Face plate for the keys and lamps on the side of a mobile robot. Datum: panel centre, x right, y up, mm.
- Covers an opening of 150 x 90 in a 3 mm side cover.
- Four M3 standoffs in the cover at ±84, ±34, flush with its face.
- On the board behind: round keys Ø17 at (-31, 0) and (0, 0); square keys 15 at (0, -34) and (61, 31). Their caps end 2.5 in front of the cover's face, and should stand about 1 proud.
- Light pipes, glued in: Ø8 at (-61, -4) and (0, -18); 30 x 11 at (38, -2). Their rims overlap by 1 all round.
- Pressed by hand, indoors. 300 a year.

Keys set the thickness: with 1.5 mm sheet the caps stand 1 mm proud, easy to feel but hard to knock. Aluminium 5052 at that gauge is stiff enough, since the board behind takes the push of a key.

It is a flat laser-cut plate of 187 x 102 mm with 9 mm corners. It overlaps the opening by 18.5 mm at the ends, where the screws need cover to sit on, and by 6 mm above and below.

Keys get 0.5 mm a side, so that a board slightly out of place doesn't make them bind. Light pipes get 0.3, which their rims hide. The tightest place is between the blue lamp's hole and the square key below it, with 3.7 mm of metal. Powder coating gives the dark face.

CAD program (FreeCAD, mm):

```python
"""Control panel."""

import FreeCAD as App
import Part
from FreeCAD import Vector

SIDES = (1, -1)  # right, left; upper, lower
CLEAR = {3: 3.4, 4: 4.5, 5: 5.5, 6: 6.6, 8: 9, 10: 11, 12: 13.5, 16: 17}  # ISO 273 clearance holes
PLAY = 0.3  # a side, round whatever is laser-cut, bent or welded
PANEL_SIZE = (187, 102)
PANEL_T = 1.5
PANEL_SCREWS = [(i * 84, j * 34) for i in SIDES for j in SIDES]
LAMP_D, GREEN_LAMP, BLUE_LAMP, CHARGE_BAR, BAR_SIZE = 8, (-61, -4), (0, -18), (38, -2), (30, 11)
KEY_D, ROUND_KEYS, KEY_SQUARE, SQUARE_KEYS = 17, [(-31, 0), (0, 0)], 15, [(0, -34), (61, 31)]


def rounded_plate(length, width, radius, centre=(0, 0)):
    x, y = centre
    plate = Part.makeBox(length, width, PANEL_T, Vector(x - length / 2, y - width / 2, 0))
    corners = [e for e in plate.Edges if e.BoundBox.ZLength > PANEL_T / 2]
    return plate.makeFillet(radius, corners)


def holes(points, d):
    return [Part.makeCylinder(d / 2, PANEL_T + 2, Vector(x, y, -1)) for x, y in points]


panel = rounded_plate(*PANEL_SIZE, 9)
cutouts = [rounded_plate(BAR_SIZE[0] + 2 * PLAY, BAR_SIZE[1] + 2 * PLAY, 2, CHARGE_BAR)]
cutouts += [rounded_plate(KEY_SQUARE + 1, KEY_SQUARE + 1, 2.5, p) for p in SQUARE_KEYS]
cutouts += holes([GREEN_LAMP, BLUE_LAMP], LAMP_D + 2 * PLAY)
cutouts += holes(ROUND_KEYS, KEY_D + 1)
cutouts += holes(PANEL_SCREWS, CLEAR[3])

result = panel.cut(cutouts)
Part.show(result)
```
